A cleaner tank hangs under a drone and is unscrewed by hand for filling. This part stays on the aircraft: it closes the tank and carries it.

Heights from the rim of the tank's neck:
- Neck: 49 mm outside, two turns of trapezoidal rib, 52 mm over the crests, 4 mm lead, 1.2 mm wide at the crest, 30 degrees between flanks. It is straight for 26 mm down.
- Seal: a flat rubber ring on the rim, 52.8 mm outside, 2.5 mm thick, to be squeezed to 2.
- Support plate: underside at 56.5 mm; three 4.2 x 16 tapping screws come down through its 2.5 mm, on a 21 mm circle.
- A fixed 12 mm post comes down through the plate to 24 mm, with an M4 cross bolt at 32 mm.
- Load: 26 N hanging, and as much sideways.
- Chlorine-based cleaner, sun.
- 150 a year.

Chlorine cleaner rules out aluminium and nylon; HDPE stands it, and the black grade, filled with carbon black, stands the sun too. At 150 a year a threaded mould doesn't pay, so the cap is turned from bar, skirt and thread first, then the stem.

The skirt is 61 mm across and 18 mm deep. Its groove, 52.8 mm over a 49.8 mm bore, runs loosely on the neck, so it turns by hand even when dirty. A relief of 53.2 mm at the top lets the tool run out and keeps the seal ring in the cap when the tank is off.

A solid 30 mm stem rises 54.5 mm to the plate. The post enters a 12.2 mm blind bore, 34 mm deep, which leaves 1.5 mm below its end and 20.5 mm of solid plastic above the cleaner. The cross bolt takes the weight and the post the swing. The three screws keep the cap from turning with the tank; their 16 mm pilot holes end above the bolt.

The part in CadQuery (millimetres):

```python
"""Tank cap. z = 0 is the face that the seal lies against, 2 mm above the rim of the tank's neck."""

import math
import cadquery as cq

CLEAR_M4 = 4.5
BELLY = 493
PLATE_T = 2.5
PAYLOAD_POST_L = 90
PAYLOAD_TOP = BELLY - PAYLOAD_POST_L
PAYLOAD_Z = PAYLOAD_TOP - PLATE_T
TANK_Z = 178
TANK_NECK_D = 49
TANK_NECK_TOP = 166
NECK_LEAD = 4
NECK_FLANK = 30
CAP_GROOVE = (52.8, 1.6)
CAP_BORE = 49.8
CAP_D, CAP_DEPTH, CAP_TOP, CAP_STEM_D = 61, 18, 6, 30
CAP_SEAL_FITTED = 2
CAP_RELIEF, CAP_RELIEF_D = 6, 53.2
CAP_PCD, CAP_PILOT_D, CAP_PILOT_L = 21, 3.3, 16  # three screws keep the cap from turning with the tank
TANK_POST_SEAT = 12.2
TANK_POST_L = 125
TANK_BOLT_AT = 8
TANK_POST_Z = BELLY - TANK_POST_L


def turned(x, y, angle):
    c, s = math.cos(math.radians(angle)), math.sin(math.radians(angle))
    return (x * c - y * s, x * s + y * c)


CAP_SCREWS = [turned(CAP_PCD / 2, 0, 120 * k) for k in range(3)]


def neck_thread(crest, start, turns):
    """The turns of a rib or groove, from a height upward."""
    tip, root = crest[0] / 2, TANK_NECK_D / 2 - 0.3
    narrow, wide = crest[1] / 2, crest[1] / 2 + (tip - root) * math.tan(math.radians(NECK_FLANK / 2))
    path = cq.Workplane(obj=cq.Wire.makeHelix(NECK_LEAD, NECK_LEAD, root))
    turn = (
        cq.Workplane("XZ")
        .polyline([(root, -wide), (tip, -narrow), (tip, narrow), (root, wide)])
        .close()
        .sweep(path, isFrenet=True)
    )
    return [turn.translate((0, 0, start + k * NECK_LEAD)) for k in range(turns)]


CAP_Z = TANK_Z + TANK_NECK_TOP + CAP_SEAL_FITTED
CAP_STEM_H = PAYLOAD_Z - CAP_Z
CAP_SEAT_L, CAP_BOLT_Z = PAYLOAD_Z - TANK_POST_Z + 1.5, TANK_POST_Z + TANK_BOLT_AT - CAP_Z


def cap_profile():
    r, stem = CAP_D / 2, CAP_STEM_D / 2
    return [(stem, CAP_STEM_H), (stem, CAP_TOP + 5), (stem + 5, CAP_TOP), (r - 3, CAP_TOP), (r, CAP_TOP - 3), (r, -CAP_DEPTH)]


def make_tank_cap():
    bore, relief = CAP_BORE / 2, CAP_RELIEF_D / 2
    # the tank hangs in its thread, and its stem hangs on the post's cross bolt
    cap = (
        cq.Workplane("XZ")
        .polyline([(0, CAP_STEM_H), *cap_profile(), (relief, -CAP_DEPTH), (bore, relief - bore - CAP_DEPTH),
                   (bore, bore - relief - CAP_RELIEF), (relief, -CAP_RELIEF), (relief, 0), (0, 0)])
        .close()
        .revolve(360, (0, 0, 0), (0, 1, 0))
    )
    for turn in neck_thread(CAP_GROOVE, -CAP_SEAL_FITTED - 5 * NECK_LEAD, 5):
        cap = cap.cut(turn)
    cap = (
        cap.copyWorkplane(cq.Workplane("XY", origin=(0, 0, CAP_STEM_H)))
        .pushPoints(CAP_SCREWS)
        .hole(CAP_PILOT_D, CAP_PILOT_L)
        .pushPoints([(0, 0)])
        .hole(TANK_POST_SEAT, CAP_SEAT_L)
    )
    bolt = cq.Workplane("XZ", origin=(0, 0, CAP_BOLT_Z)).circle(CLEAR_M4 / 2).extrude(CAP_D / 2, both=True)
    return cap.cut(bolt)


result = make_tank_cap()
```
